- Feeds seven spray nozzles around the upper part of a fan's outlet. 500 a year.
- Datum: the fan's axis, angles from the horizontal right. The nozzles point outward at 6, 34, 62, 90, 118, 146 and 174°, all in one plane.
- Each nozzle sits on a boss with a spigot 10.9 mm in diameter and 4.5 mm long.
- Three brackets support the part at a radius of 290 mm, at 0, 90 and 180°.
- Each end takes a threaded boss with a spigot 13.9 mm in diameter and 8 mm long. One is fed by a hose from below, the other is plugged.
- Room: four posts begin at a radius of 313 mm.
- Liquid: 5.5 L/min of spray mix at up to 25 bar.
- Fast wet air flows past, and branches knock the nozzles.

The nozzles lie on an arc, so a single tube rolled to that arc feeds them all without joints between. Spray mix attacks plain steel from inside, where no paint reaches, so the tube is stainless 304.

The end spigots call for a 14 mm bore. At 5.5 L/min the liquid moves at only 0.6 m/s, so every nozzle gets nearly the same pressure. With a 2 mm wall the tube is 18 mm outside. The 25 bar cause 2.5 × 14 / (2 × 2) = 9 MPa; the wall is there to give each nozzle spigot a 2 mm deep seat for brazing, because the nozzles get knocked.

The arch has a radius of 290 mm on its centre line and stays 14 mm inside the posts. It runs 12° past the horizontal on both sides, then straight for 40 mm, so that the end spigots enter round, unbent tube and the hose arrives from below. Seven 11 mm holes go through the outer wall only.

The part in CadQuery (millimetres):

```python
"""Manifold."""

import math
import cadquery as cq

MANIFOLD_R = 290
MANIFOLD_D = 18
MANIFOLD_WALL = 2
MANIFOLD_PAST = 12
MANIFOLD_TAIL = 40
NOZZLE_ANGLES = [90 + 28 * k for k in range(-3, 4)]
NOZZLE_SPIGOT = (11, 4.5)


def polar(r, angle, centre=(0, 0)):
    return (centre[0] + r * math.cos(math.radians(angle)), centre[1] + r * math.sin(math.radians(angle)))


def manifold_end(side):
    """The mouth of the right (1) or left end, with its z pointing out of the tube."""
    angle = 90 - side * (90 + MANIFOLD_PAST)
    way = angle - side * 90
    return cq.Plane(
        origin=(*polar(MANIFOLD_TAIL, way, polar(MANIFOLD_R, angle)), 0),
        xDir=(0, 0, 1),
        normal=(*polar(1, way), 0),
    )


a, b = polar(MANIFOLD_R, -MANIFOLD_PAST), polar(MANIFOLD_R, 180 + MANIFOLD_PAST)
right, left = manifold_end(1), manifold_end(-1)
path = (
    cq.Workplane("XY")
    .moveTo(right.origin.x, right.origin.y)
    .lineTo(*a)
    .threePointArc((0, MANIFOLD_R), b)
    .lineTo(left.origin.x, left.origin.y)
)
manifold = (
    cq.Workplane(right)
    .circle(MANIFOLD_D / 2)
    .circle(MANIFOLD_D / 2 - MANIFOLD_WALL)
    .sweep(path)
)
for angle in NOZZLE_ANGLES:
    outward = cq.Plane(origin=(*polar(MANIFOLD_R, angle), 0), xDir=(0, 0, 1), normal=(*polar(1, angle), 0))
    manifold = manifold.cut(cq.Workplane(outward).circle(NOZZLE_SPIGOT[0] / 2).extrude(MANIFOLD_D))

result = manifold
```
